- The camera head of a robot turns endlessly on top of a square post. This part stands on the post and holds the outer rings of the head's two bearings.
- Datum: the turning axis, at the post's top face.
- Post top: recess 56 mm across and 4 mm deep with a 42 mm hole in its floor; four M6 threads on a 90 mm circle.
- Bearings 30 x 47 x 9, kept 12 mm apart by a spacer. The lower one stands on the recess floor.
- Lip seal 35 x 45 x 7 above them, on a 35 mm shaft.
- The turning head begins 38 mm above the datum.
- Loads: 5 kg head, and a sideways push of 80 N, 124 mm up.
- 30 a year, in sight, indoors.

Everything here is round and must share one axis, so it is turned from 6061; only the bolt pockets are milled. The bearing centres are 21 mm apart, so the push loads the upper one with 80 × 123.5 / 21 = 470 N. The wall round that one is 14.5 mm.

The lower bearing stands on the post, and a 3 mm lip above the upper one closes the 30 mm stack. The seal sits over that lip, and the part ends 36 mm up, 2 mm below the head.

Two faces can't both bear. The flange does; the spigot only centres, and stops 0.3 mm short of the recess floor.

The flange is 106 mm wide and 12 mm thick, so that the M6 heads sink in and keep 5.5 mm of metal below. A 76 mm barrel leaves 1.5 mm beside their pockets.

CAD program (FreeCAD, mm):

```python
"""Neck. Only its flange bears on the post cap; the spigot centres it, and ends short of the floor on which the lower bearing stands."""

import math
import FreeCAD as App
import Part
from FreeCAD import Vector

CLEAR = {3: 3.4, 4: 4.5, 5: 5.5, 6: 6.6}
HEAD_POCKET = {4: (8, 4.5), 5: (9.5, 5.5), 6: (11, 6.5)}  # counterbores for ISO 4762 heads
LEAD_IN = 0.5
PRESS = 0.02  # by which a seat is under the ring or pin that is pressed into it; with retaining compound
RELIEF = 0.3  # by which a face that must not bear stands back
PAN_BEARING = (30, 47, 9)
PAN_SEAL = (35, 45, 7)
NECK_FLANGE_D, NECK_FLANGE_T, NECK_D, NECK_H, NECK_BOLTS, NECK_SPIGOT_D, NECK_SPIGOT = 106, 12, 76, 36, 90, 56, 4
PAN_SPACER_L, CAP_HOLE = 12, 42
PAN_STACK = 2 * PAN_BEARING[2] + PAN_SPACER_L


def polar(radius, degrees):
    return radius * math.cos(math.radians(degrees)), radius * math.sin(math.radians(degrees))


def circle_of(diameter, count, start=0):
    return [polar(diameter / 2, start + 360 * i / count) for i in range(count)]


def drilled(shape, diameter, depth, places):
    holes = [Part.makeCylinder(diameter / 2, depth, place - Vector(0, 0, depth)) for place in places]
    return shape.cut(holes)


def counterbored(shape, size, depth, places):
    shape = drilled(shape, CLEAR[size], depth, places)
    return drilled(shape, *HEAD_POCKET[size], places)


def eased(profile, size=LEAD_IN):
    """A turned profile of (radius, z), anticlockwise, with a lead-in on each outer corner that has room for one."""
    out = []
    for a, b, c in zip(profile[-1:] + profile, profile, profile[1:] + profile[:1]):
        corner = Vector(b[0], b[1], 0)
        into, away = corner - Vector(a[0], a[1], 0), Vector(c[0], c[1], 0) - corner
        if b[0] > 0 and into.cross(away).z > 0 and abs(into.dot(away)) < 1e-6 and min(into.Length, away.Length) > 2.1 * size:
            start = corner - into * (size / into.Length)
            end = corner + away * (size / away.Length)
            out += [(start.x, start.y), (end.x, end.y)]
        else:
            out.append(b)
    return out


def turn(profile):
    points = [Vector(r, 0, z) for r, z in profile]
    face = Part.Face(Part.makePolygon(points + points[:1]))
    return face.revolve(Vector(0, 0, 0), Vector(0, 0, 1), 360)


SEAL_Z, STACK_TOP, PAN_SEAT = NECK_H - PAN_SEAL[2], PAN_STACK - NECK_SPIGOT, PAN_BEARING[1] - PRESS
NECK = eased([(PAN_SEAT / 2, RELIEF - NECK_SPIGOT), (NECK_SPIGOT_D / 2 - 0.025, RELIEF - NECK_SPIGOT), (NECK_SPIGOT_D / 2 - 0.025, 0), (NECK_FLANGE_D / 2, 0),
              (NECK_FLANGE_D / 2, NECK_FLANGE_T), (NECK_D / 2, NECK_FLANGE_T), (NECK_D / 2, NECK_H), (PAN_SEAL[1] / 2, NECK_H), (PAN_SEAL[1] / 2, SEAL_Z),
              (CAP_HOLE / 2, SEAL_Z), (CAP_HOLE / 2, STACK_TOP), (PAN_SEAT / 2, STACK_TOP)])

neck = turn(NECK)
neck = counterbored(neck, 6, NECK_FLANGE_T, [Vector(x, y, NECK_FLANGE_T) for x, y in circle_of(NECK_BOLTS, 4)])

result = neck
Part.show(result)
```
